A benchtop vacuum station needs a top cover that can be taken off while its pump stays in place. Dimensions run from the centre of the cabinet's top; +y is the rear.

- The front and rear panels are 312 mm wide and 585 mm apart over their outer faces. Their tops are folded inward by 24 mm and carry M5 nuts at x = ±137, y = ±283.5.
- The side covers' outer faces lie at x = ±157.2. Their upper edges end 15 mm below the cabinet's top, and the strip above them must be closed.
- A pump neck of 76 mm diameter rises at x = −45.5, y = 171.5. Above the cover it carries a flange which, with its dust cap, is 99 mm across.
- Warm air from a fan must escape round the neck.
- The cabinet holds 230 V wiring. An earth lead from the rear panel ends on an M4 stud under the cover, at x = 125, y = 235.
- Dry laboratory, visible surface, 300 a year.

The cover has to pass over the 99 mm cap, so the hole is 116 mm. That leaves 8.5 mm all round while lifting and a 20 mm ring round the neck, about 60 cm² for the warm air.

I laser it from 1.2 mm DC01 steel and powder coat it. Only the two long sides get skirts. They stiffen the 584 mm length, while the front and rear edges rest on the panels' folds, so two bends are enough. Each end stops 0.5 mm short of the panel's face.

The skirts are 14.5 mm deep overall. They end 13.3 mm below the cabinet's top and leave a 1.7 mm joint above the side covers. The lid is 315.6 mm wide outside, which gives 0.6 mm of play on each side of the panels. Four 5.5 mm holes take the M5 screws.

The part as drawn has no earth stud. An M4 stud must be welded to its underside at x = 125, y = 235 before coating, and the stud and the steel round it masked, because powder would insulate the cover from its earth lead.

CAD program (OpenSCAD, mm):

```openscad
// Lid. z = 0 is its upper face, 1.2 mm above the cabinet's top; the skirts point down.

$fn = 96;

DEPTH = 585;
SKIN = 1.2;
BEND_R = 1.5;
LID_W = 315.6;
SKIRT = 14.5;
SET_BACK = 0.5;
LID_HOLE = 116;
SCREW_IN = 9;
LID_SCREW_X = 137;
TURBO_X = -45.5;
TURBO_Y = 171.5;
CLEAR_M5 = 5.5;
eps = 0.1;

function grid(pitch) = [for (i = [-1, 1], j = [-1, 1]) [i * pitch[0] / 2, j * pitch[1] / 2]];

module holes(places, d) {
    for (p = places)
        translate([p[0], p[1], -SKIN - eps])
            cylinder(d = d, h = SKIN + 2 * eps);
}

// Rectangle that stands on y = 0, with its two lower corners rounded.
module trough(width, height, r) {
    hull() {
        for (side = [-1, 1])
            translate([side * (width / 2 - r), r])
                circle(r);
        translate([-width / 2, r])
            square([width, height - r]);
    }
}

// Section of a bent sheet, open towards +y.
module channel(width, fold, t, r = BEND_R) {
    difference() {
        trough(width, fold, r + t);
        translate([0, t])
            trough(width - 2 * t, fold - t + eps, r);
    }
}

difference() {
    rotate([-90, 0, 0])
        linear_extrude(DEPTH - 2 * SET_BACK, center = true)
            channel(LID_W, SKIRT, SKIN);
    holes([[TURBO_X, TURBO_Y]], LID_HOLE, $fn = 192);
    holes(grid([2 * LID_SCREW_X, DEPTH - 2 * SCREW_IN]), CLEAR_M5);
}
```
